The rear of our floor-standing mould heater controller (66 kg) rolls on two swivel castors. This part carries them under the base.

Take x from the cabinet's centreline and y from the line through both swivels. The castors' top plates, 62 mm in x by 92 mm in y, sit at x = ±133 mm, each with four 6.6 mm holes at 45 x 74 mm for M6 bolts. Their upper faces lie 15 mm below the base's flat steel deck. The deck's skirts reach 16 mm down from it, with an inside bend radius of 2 mm. They leave 332 mm in x, and the rear one's inner face is at y = 61 mm. M5 bolt ends hang 4.5 mm below the deck at x = ±153, y = 42 mm.

The side walls bring the weight down at x = ±163 mm. The wheels trail by 24 mm and may point inward. On an uneven floor two castors carry everything, 324 N each. A castor must be replaceable from below, with the base closed. We need 200 a year.

The part has to fill 15 mm between castors and deck and stiffen the deck there. A 2 mm steel channel does both: laser cut, two bends, its flange edges welded to the deck, then powder coated with it.

With the wheel turned inward, the lever to the side wall is 163 - (133 - 24) = 54 mm, so 324 N gives 17.5 N m. The channel's section modulus at the castor holes is about 249 mm3, which makes 70 N/mm2 even without the deck's help. That is half of the 140 N/mm2 at which this steel may begin to yield.

At 108 mm wide, the web is flat for 100 mm, so the 92 mm castor plates clear the bends. The length of 330 mm leaves 1 mm to each skirt, but the deck is flat for only 328 mm between the bends. Square upper corners on the flanges would foul the bends by about 0.3 mm, so each of these four corners has a 3 mm chamfer.

The rear flange stands 61 - 54 = 7 mm from the rear skirt, too close for a torch to reach the joint 15 mm down. The deck's designer is therefore asked for three slots of 20 x 3 mm over this flange's edge, long in x, with their middles at x = -120, 0 and 120, y = 53 mm. The flange is welded through them from above and ground flush; without them it can't be welded.

No spanner reaches inside after welding, so the eight 8.7 mm holes take pressed-in M6 nuts. These stand 4 mm above the web and stay 4.5 mm below the M5 bolt ends.

The model, in CadQuery:

```python
"""Castor bearer."""

import cadquery as cq

PLATE = 2  # the gauge; it is bent with an inside radius of its thickness
CLINCH_HOLE = {3: 4.2, 4: 5.4, 5: 6.4, 6: 8.7}
BASE_TOP = 120
CASTOR_H = 103
TRACK = 266
CASTOR_HOLES = (45, 74)
BEARER_L, BEARER_W = 330, 108
CORNER_CUT = 3  # keeps the flanges' upper corners clear of the deck's bends


def grid(pitch, at=(0, 0)):
    """The four corners of a hole pattern."""
    return [(at[0] + i * pitch[0] / 2, at[1] + j * pitch[1] / 2) for i in (-1, 1) for j in (-1, 1)]


def channel(length, width, height, t):
    """A U channel along the x axis, with its back on the XY plane and its legs up."""
    inside = (
        cq.Workplane("XY", origin=(0, 0, t))
        .box(length, width - 2 * t, height - t, centered=(True, True, False))
        .edges("|X and <Z")
        .fillet(t)
    )
    return (
        cq.Workplane("XY")
        .box(length, width, height, centered=(True, True, False))
        .edges("|X and <Z")
        .fillet(2 * t)
        .cut(inside)
    )


bearer = (
    channel(BEARER_L, BEARER_W, BASE_TOP - PLATE - CASTOR_H, PLATE)
    .edges("|Y and >Z")
    .chamfer(CORNER_CUT)
    .faces("<Z")
    .workplane(origin=(0, 0, 0))
    .pushPoints([p for x in (-TRACK / 2, TRACK / 2) for p in grid(CASTOR_HOLES, (x, 0))])
    .hole(CLINCH_HOLE[6])
)

result = bearer
```
